This piece joins a shaker's round armature to the edge of a flat vibration plate and passes on 53 kN, push and pull, at up to 2,000 Hz. We sell 20 a year.

Datum: centre of the armature's face, z pointing to the plate, y along the plate's edge.
- The armature has 25 threads of 3/8-16: one central, then 4, 8, 4 and 8 on radii of 50.8, 101.6, 152.4 and 203.2 mm. Each circle starts on the y axis. Use all of them.
- The plate is 50.8 mm thick and 444.5 mm wide at its edge, which butts against this piece. Two flat retainers clamp both, one on each face, and cover 72.5 mm on this side of the joint.
- Four 38 mm pins pass through the retainers and this piece, 115.5 mm apart and 42 mm from the joint.

Everything here is shaken, so keep it light: 50 kg at the very most. Indoor use, with some mineral oil about.

The force arrives over a 406 mm bolt circle and must leave through a strip 50.8 mm thick. Three gussets and a web gather it into a flange of that thickness, so both retainers lie flat. Together with the flange, they put metal over all 25 threads.

The shape is cast in A356 from a foam pattern, which needs no die at 20 a year. It weighs about 28 kg; a solid block of 444 x 444 x 203 mm would start at 107 kg. After ageing to T6, the foot, cheeks, edge and holes are machined square to each other.

The bar is 203 mm high. Its flat cheeks start 129 mm up, 1.5 mm before the retainers' edge. Across the pin bores and bolt wells about 13,200 mm² remains, so 53 kN gives a mean of 4 MPa.

Every bolt seats 22 mm above the foot, so one bolt length serves all. Their 18 mm wells open towards the plate. Four of them cross the pin bores, so the bar is bolted to the armature before the pins go in.

The model, in CadQuery:

```python
"""Driver bar. With stock on its foot, cheeks and edge, and no holes, it is the casting."""

import math

import cadquery as cq

PLATE_T = 50.8
NOSE_W = 444.5
DRIVE_D, DRIVE_PITCH, DRIVE_COUNT, DRIVE_EDGE = 38.1, 115.5, 4, 42
BAR_H, BAR_CHAMFER, SHOULDER_H = 203, 13, 113
MID_GUSSET = (222, 34, 70, 50)  # reach, height of the toe, reach of the shoulder, thickness
END_GUSSET, END_GUSSET_Y = (164, 26, 64, 44), 144
BAR_WEB = (104, 66, 58, 2 * END_GUSSET_Y)
ROOT_X, ROOT_Y, COVE, BAR_FILLET = 56, 190, 16, 6
ARMATURE = [(50.8, 4), (101.6, 8), (152.4, 4), (203.2, 8)]  # 17.5 in shaker head: radius and count of its 3/8-16 inserts
BAR_HOLE, BAR_COUNTERBORE = 10.5, 18
BAR_SEAT = 22
CHEEK_Z = SHOULDER_H + COVE


def row(pitch, count=2):
    return [(k - (count - 1) / 2) * pitch for k in range(count)]


def mirrored(half):
    return half + [(-x, y) for x, y in reversed(half)]


BAR_BOLTS = [(0, 0)] + [
    (radius * math.cos(2 * math.pi * k / count), radius * math.sin(2 * math.pi * k / count))
    for radius, count in ARMATURE
    for k in range(count)
]

stock = 0

cheek, root_y = PLATE_T / 2, END_GUSSET_Y + END_GUSSET[-1] / 2

bar = cq.Workplane("XY")
for (reach, toe, shoulder, thickness), y in [(MID_GUSSET, 0), (BAR_WEB, 0), (END_GUSSET, END_GUSSET_Y), (END_GUSSET, -END_GUSSET_Y)]:
    bar = bar.union(
        cq.Workplane("XZ", origin=(0, y, 0))
        .polyline(mirrored([(reach, -stock), (reach, toe), (shoulder, SHOULDER_H)]))
        .close()
        .extrude(thickness / 2, both=True)
    )
bar = bar.edges("|Z").fillet(BAR_FILLET)

# blends from the end gussets into the flange
root = (
    cq.Workplane("XY", origin=(0, 0, -stock))
    .polyline(mirrored([(cheek, -ROOT_Y), (ROOT_X, -root_y), (ROOT_X, root_y), (cheek, ROOT_Y)]))
    .close()
    .extrude(SHOULDER_H + stock)
)
cove = (
    cq.Workplane("XY", origin=(0, 0, SHOULDER_H))
    .placeSketch(
        cq.Sketch()
        .rect(PLATE_T + 2 * COVE, 2 * (root_y + COVE))
        .vertices()
        .fillet(COVE + BAR_FILLET)
    )
    .extrude(COVE + 2, taper=45)
)
flange = mirrored([(NOSE_W / 2, -stock), (NOSE_W / 2, BAR_H - BAR_CHAMFER), (NOSE_W / 2 - BAR_CHAMFER - stock, BAR_H + stock)])
bar = (
    bar.union(root)
    .union(cove)
    .union(cq.Workplane("YZ").polyline(flange).close().extrude(cheek, both=True))
)

if stock:
    cheeks = (
        cq.Workplane("YZ")
        .polyline(flange)
        .close()
        .extrude(cheek + stock, both=True)
        .cut(cq.Workplane("XY").box(2 * PLATE_T + 2 * stock, NOSE_W, 2 * CHEEK_Z))
    )
    bar = bar.union(cheeks)
else:
    drive_holes = (
        cq.Workplane("YZ")
        .pushPoints([(y, BAR_H - DRIVE_EDGE) for y in row(DRIVE_PITCH, DRIVE_COUNT)])
        .circle(DRIVE_D / 2)
        .extrude(PLATE_T, both=True)
    )
    bar = (
        bar.cut(drive_holes)
        .copyWorkplane(cq.Workplane("XY", origin=(0, 0, BAR_H)))
        .pushPoints(BAR_BOLTS)
        .cboreHole(BAR_HOLE, BAR_COUNTERBORE, BAR_H - BAR_SEAT)
    )

result = bar
```
